Four slender thermocouple pins stick out of the back of a vacuum source. They need protection while it is handled, yet the user must push a single socket onto each by hand.

- Datum: the end face of the steel neck that carries the pins. The neck is 29 mm outside, straight for 7 mm, and 27 mm inside.
- The 1.6 mm pins stand on a 7.9 mm square and end 25.2 mm beyond the datum. Sealing caps cover them up to 9.1 mm.
- Each thermocouple has two pins side by side in one row. Fingers should reach each row from its own side.
- An insulator 21 mm across stands 4.6 mm out of the neck and must not be touched.
- Nothing may reach more than 75 mm beyond the datum.
- In air, baked at 250 °C with the source.
- One per source, 40 a year.

Protection and access pull against each other, so the guard is a tube with two opposite sides cut away. It is turned from 304L tube, which can be brazed to the steel neck.

The rear socket is 29.1 mm in bore and laps the neck by 7 mm. A 2 mm inner step with a 27 mm bore stops on the neck's end and stays 3 mm clear of the insulator. Ahead of it the tube is 33 mm outside with a 1 mm wall, which leaves about 9 mm round the pins for sockets.

The rim stands 41 mm beyond the neck's end, 15.8 mm past the pins' tips. A flat surface that comes at them end-on meets the rim first.

Each window is 23 mm wide, faces one thermocouple's row and is open at the front, so a socket and its wire can be brought in from the side. The windows start 7 mm past the neck's end, below the tops of the sealing caps, so all the bare pin is in reach. One milling pass cuts both. Left as cut, the rim would be sharp and the windows' long outer edges would be 46° blades, just where fingers reach in. All are broken by 0.3 mm, inside and out, before the guard is brazed on, which leaves 0.4 mm of the 1 mm wall flat. The rim's bevels are turned. The windows' edges follow the round wall, so they are filed by hand, and the model builds their bevels in 0.1 mm steps. The file also rounds the four corners where the windows' sides meet the rim, which the model leaves square.

The model, in OpenSCAD:

```openscad
// Pin guard. z = 0 is its rear end, 7 mm behind the neck's end face; z points toward the pins' tips.

$fn = 96;

EDGE = 0.5;  // broken edges
CUP_D = 29;
CUP_BORE = 27;
BRAZE_GAP = 0.05;
GUARD_D = 33;
GUARD_WALL = 1;
GUARD_LAP = 7;
GUARD_L = 48;
WINDOW_W = 23;
WINDOW_FROM = 14;
WINDOW_R = 4;
FINGER_EDGE = 0.3;  // broken edges of the rim and windows, where fingers reach in
BEVEL_STEPS = 3;  // the windows' bevels follow the round wall: built in steps, filed smooth by hand

// A round piece, from the (diameter, z) corners of its half section.
module turned(corners) {
    rotate_extrude()
        polygon([for (c = corners) [c[0] / 2, c[1]]]);
}

module rounded_rectangle(width, height, r) {
    offset(r = r)
        square([width - 2 * r, height - 2 * r], center = true);
}

socket = CUP_D + 2 * BRAZE_GAP;
bore = GUARD_D - 2 * GUARD_WALL;
bevel_step = FINGER_EDGE / BEVEL_STEPS;

// Both windows, larger by grow all round.
module windows(grow) {
    rotate([90, 0, 0])
        linear_extrude(height = 2 * GUARD_D, center = true)
            translate([0, GUARD_L])
                rounded_rectangle(WINDOW_W + 2 * grow, 2 * (GUARD_L - WINDOW_FROM + grow), WINDOW_R + grow);
}

// The middle of the wall, from depth below its outside to depth below its inside.
module wall_core(depth) {
    turned([
        [bore + 2 * depth, 0], [GUARD_D - 2 * depth, 0],
        [GUARD_D - 2 * depth, GUARD_L + 1], [bore + 2 * depth, GUARD_L + 1]
    ]);
}

module guard() {
    difference() {
        turned([
            [socket, 0], [GUARD_D - 2 * EDGE, 0], [GUARD_D, EDGE],
            [GUARD_D, GUARD_L - FINGER_EDGE], [GUARD_D - 2 * FINGER_EDGE, GUARD_L],
            [bore + 2 * FINGER_EDGE, GUARD_L], [bore, GUARD_L - FINGER_EDGE],
            [bore, GUARD_LAP + 2], [CUP_BORE, GUARD_LAP + 2], [CUP_BORE, GUARD_LAP], [socket, GUARD_LAP]
        ]);
        windows(0);
        for (k = [1:BEVEL_STEPS])  // widest at the wall's two faces
            difference() {
                windows(k * bevel_step);
                wall_core((BEVEL_STEPS + 1 - k) * bevel_step);
            }
    }
}

guard();
```
